The rod carries the piston's force out of an air cylinder: 2,356 N pushing, and 4.5 kN pulling when a load lands hard. Its outer end is hosed down.

Measure from the shoulder behind the outer thread; the piston's side is positive. Outside, the customer's fitting needs M16 x 1.5 over 32 mm and somewhere to hold a 17 mm spanner. The running face is 20 h9, in an acetal bush and a polyurethane seal. The seal's wiper comes within 8.45 mm of the shoulder when air presses the end buffer, and within 7.5 mm in a hard landing.

Inside, a stack of aluminium rings 72 mm long starts at 154 mm. The rings have 13 mm bores, with 0.4 mm chamfers at the ends, and O-rings seal them on the rod. A 1.5 mm washer and an M12 x 1.25 nut, 12 mm high, clamp them with 9 kN. Nothing may pass 242 mm. We make 30,000 a year.

Wash water rules out bare carbon steel, and a seal runs on the surface, so I use 304 stainless bar. Both ends are turned and threaded, the flats are milled, and the running face is ground and polished to 19.96 mm.

- The 17 mm flats are 7.5 mm long and stay about 1 mm clear of the wiper when air presses the buffer; a hard landing brings them right up to it.
- A 2 mm lead from 18.5 mm helps the seal over the shoulder. The flats run on past the lead and their edges can cut the seal's lips, so it goes on over a fitting sleeve that covers thread and flats.
- At 154 mm the rod steps down to a 12.96 mm stem. The shoulder takes the clamping force on a ring from 13.8 to 19.2 mm: 9,000 / 139 = 65 MPa, which hard aluminium stands.
- The stem's plain part ends 4 mm inside the stack, so the nut clamps the rings before it runs out of thread.
- The weakest section is the 10.2 mm relief there: 9,000 / 81.7 = 110 MPa. The preload is twice the hardest pull.
- The stem ends at 241 mm.

The model, in CadQuery:

```python
"""Piston rod."""

from math import radians, tan
import cadquery as cq

STROKE = 100
BODY_L = 106 + STROKE  # between the mounting faces
ROD_D = 19.96  # 20 h9
ROD_OUT = 37  # front face to the rod's shoulder, retracted
ROD_THREAD_D = 16
ROD_THREAD_L = 32
FLATS, FLATS_L = 17, 7.5  # they stay 1 clear of the wiper with 12 bar on the buffer
CAP_L = 33
BARREL_L = BODY_L - 2 * CAP_L
BREAK = 0.4
SPIGOT_L = 7
SPIGOT_END = CAP_L + SPIGOT_L
BUFFER = 2  # the end buffers stand out so far toward the piston; they give 0.4 at 6 bar and 0.75 at 12, within the stroke's +2/0 of ISO 15552
PISTON_L = BARREL_L - 2 * (SPIGOT_L + BUFFER) - STROKE
HALF_L = PISTON_L / 2
STEM_D = 12.96
PLUG_L = 25
PISTON_Y = BODY_L - SPIGOT_END - BUFFER - HALF_L  # its middle, retracted
ROD_L = ROD_OUT + PISTON_Y - HALF_L - PLUG_L
ROD_RELIEF_D, ROD_RELIEF_L, ROD_TIP_CHAMFER = 13.7, 4, 1.5
ROD_LEAD_D, ROD_LEAD_L = 18.5, 2
STACK_L = 2 * PLUG_L + PISTON_L
WASHER_T = 1.5
STEM_THREAD_D = 12
PISTON_NUT_T = 12
STEM_PLAIN_L = STACK_L - 4  # the thread starts inside the last ring of the stack
STEM_RELIEF_D, STEM_RELIEF_L, STEM_CHAMFER = 10.2, 3, 1
STEM_L = STACK_L + WASHER_T + PISTON_NUT_T + 1.5
CENTRE_D = 3.6  # centre hole in the stem

stem, end = ROD_L + STEM_PLAIN_L, ROD_L + STEM_L
rod = (
    cq.Workplane("XZ")
    .polyline([
        (0, -ROD_THREAD_L), (ROD_THREAD_D / 2 - ROD_TIP_CHAMFER, -ROD_THREAD_L), (ROD_THREAD_D / 2, ROD_TIP_CHAMFER - ROD_THREAD_L),  # thread
        (ROD_THREAD_D / 2, -ROD_RELIEF_L), (ROD_RELIEF_D / 2, -ROD_RELIEF_L), (ROD_RELIEF_D / 2, 0),  # relief
        (ROD_LEAD_D / 2, 0), (ROD_D / 2, ROD_LEAD_L), (ROD_D / 2, ROD_L - BREAK), (ROD_D / 2 - BREAK, ROD_L),  # running face
        (STEM_D / 2, ROD_L), (STEM_D / 2, stem - STEM_CHAMFER), (STEM_THREAD_D / 2, stem),  # stem
        (STEM_RELIEF_D / 2, stem), (STEM_RELIEF_D / 2, stem + STEM_RELIEF_L), (STEM_THREAD_D / 2, stem + STEM_RELIEF_L),  # relief
        (STEM_THREAD_D / 2, end - STEM_CHAMFER), (STEM_THREAD_D / 2 - STEM_CHAMFER, end),  # nut's thread
        (CENTRE_D / 2, end), (0, end - CENTRE_D / 2 / tan(radians(30))),
    ])
    .close()
    .revolve(360, (0, 0, 0), (0, 1, 0))
)
flats = (
    cq.Workplane("XY")
    .rarray(1, FLATS + ROD_D, 1, 2)
    .rect(ROD_D, ROD_D)
    .extrude(FLATS_L)
)

result = rod.cut(flats)
```
